- The roof of a humanoid's torso. Datum: its top face, on the body's centre; X forward, Y left.
- Front and back plates stand at X ±70 and reach out to about Y ±142; each is screwed into this part's edge with M3 at Y -80, 0 and 80.
- The shoulder motors rise beside it: keep clear beyond Y ±99 for X within ±46. Their mounts are round, so the inner corners there may keep a radius of up to 20 mm.
- Neck: four 3.5 mm screws from below at X -24 and 38, Y ±43, with cables down its middle.
- Antenna deck: M4 pillars, 75 mm high, at X ±56, Y ±66 and ±130; about 0.5 kg a side.
- Radio modems: M3 at X ±54, Y ±91 and ±117.
- Cable grommets: 14 mm at X 28, Y ±73; 10 mm at X 14, Y -42. Cable ties at X 0, Y ±42.
- Running shocks. 50 a year.

The thickness follows from the edge screws. An M3 in the edge of a plate needs metal above and below it, and 6 mm leaves 1.5 mm on each side. It also gives the M4 pillars 6 mm of thread. I mill it from 6061 plate.

The outline is an H. Between the shoulders it is 197 mm wide, and four horns reach out to Y ±138 along the front and back plates. They pass the shoulder motors and carry the outer pillars and the modems, so the deck stands directly over metal that is tied to the torso's plates.

A 76 x 62 mm opening under the neck lets a cable from the head down. Elsewhere 6 mm is more than the roof needs, so three pockets from below leave a 2 mm skin: two of 66 x 42 mm at the sides and one of 22 x 114 mm at the back. The top stays flat and closed there against spray. Full thickness remains round every thread and grommet.

CAD program (CadQuery, mm):

```python
"""Top plate. Z counts from the hips' pitch axis, so the top face, the brief's datum, lies at Z 638."""

import cadquery as cq


def grid(xs, ys):
    return [(x, y) for x in xs for y in ys]


def both(*values):
    return [side * value for value in values for side in (1, -1)]


TAPPING = 3.5
GROMMET, LARGE_GROMMET = 10, 14
ARM_RING = 44
TORSO_DEEP = 140
TORSO_TOP = 638
TOP_THICK = 6
TOP_SCREWS = (-80, 0, 80)
SCANNER_CABLE = (14, -42)
PACK_TIES = grid((0,), both(42))
EAR = (142, 560)
PILLARS = grid(both(56), (66, 130))
RECEIVER = (100, 54, 34)
RECEIVER_HALF = 98
DECK_SLOT = 73
MODEM = (100, 42, 28)
STACK_SIDE = RECEIVER_HALF + RECEIVER[1] / 2
MODEM_HALF = STACK_SIDE - MODEM[1] / 2
DECK_CABLES = grid((28,), both(DECK_SLOT))
ROOF_EDGE = 98.5
ROOF_POCKETS = [*((66, 42, (-15, y)) for y in both(73)), (22, 114, (-47, 0))]  # in its underside
NECK_SCREWS = grid((-24, 38), both(43))


def shifted(points, by):
    return [(x + by[0], y + by[1]) for x, y in points]


def pad(z, width, height, thick, radius, at=(0, 0)):
    return (
        cq.Workplane("XY", origin=(*at, z))
        .rect(width, height)
        .extrude(thick)
        .edges("|Z")
        .fillet(radius)
    )


INSIDE = TORSO_DEEP / 2
ROOF_SCREWS = grid(TOP_SCREWS, (TORSO_TOP - TOP_THICK / 2,))
MODEM_HOLES = grid(both(MODEM[0] / 2 + 4), both(13))
MODEM_TAPS = [p for y in both(MODEM_HALF) for p in shifted(MODEM_HOLES, (0, y))]

low, horn = TORSO_TOP - TOP_THICK, EAR[0] - 4
half = [(INSIDE, horn, 3), (ARM_RING + 3, horn, 6), (ARM_RING + 3, ROOF_EDGE, 20), (-ARM_RING - 3, ROOF_EDGE, 20), (-ARM_RING - 3, horn, 6), (-INSIDE, horn, 3)]
corners = [(side * x, side * y, r) for side in (1, -1) for x, y, r in half]

piece = (
    cq.Workplane("XY", origin=(0, 0, low))
    .polyline([(x, y) for x, y, _ in corners])
    .close()
    .extrude(TOP_THICK)
)
for x, y, radius in corners:
    corner = cq.selectors.NearestToPointSelector((x, y, low + TOP_THICK / 2))
    piece = piece.edges("|Z").edges(corner).fillet(radius)

piece = piece.cut(pad(low, 76, 62, TOP_THICK, 8, (7, 0)))  # under the neck
for long, wide, at in ROOF_POCKETS:
    piece = piece.cut(pad(low, long, wide, TOP_THICK - 2, 7, at))

piece = (
    piece.copyWorkplane(cq.Workplane("XY", origin=(0, 0, TORSO_TOP)))
    .pushPoints(DECK_CABLES).hole(LARGE_GROMMET)
    .pushPoints([SCANNER_CABLE, *PACK_TIES]).hole(GROMMET)
    .pushPoints(PILLARS + [(x, -y) for x, y in PILLARS]).hole(4)
    .pushPoints(MODEM_TAPS).hole(3)
    .pushPoints(NECK_SCREWS).hole(TAPPING + 0.4)
)
for side in (1, -1):
    screws = (
        cq.Workplane("YZ", origin=(side * INSIDE, 0, 0))
        .pushPoints(ROOF_SCREWS)
        .circle(3 / 2)
        .extrude(-side * 9)
    )
    piece = piece.cut(screws)

result = piece
```
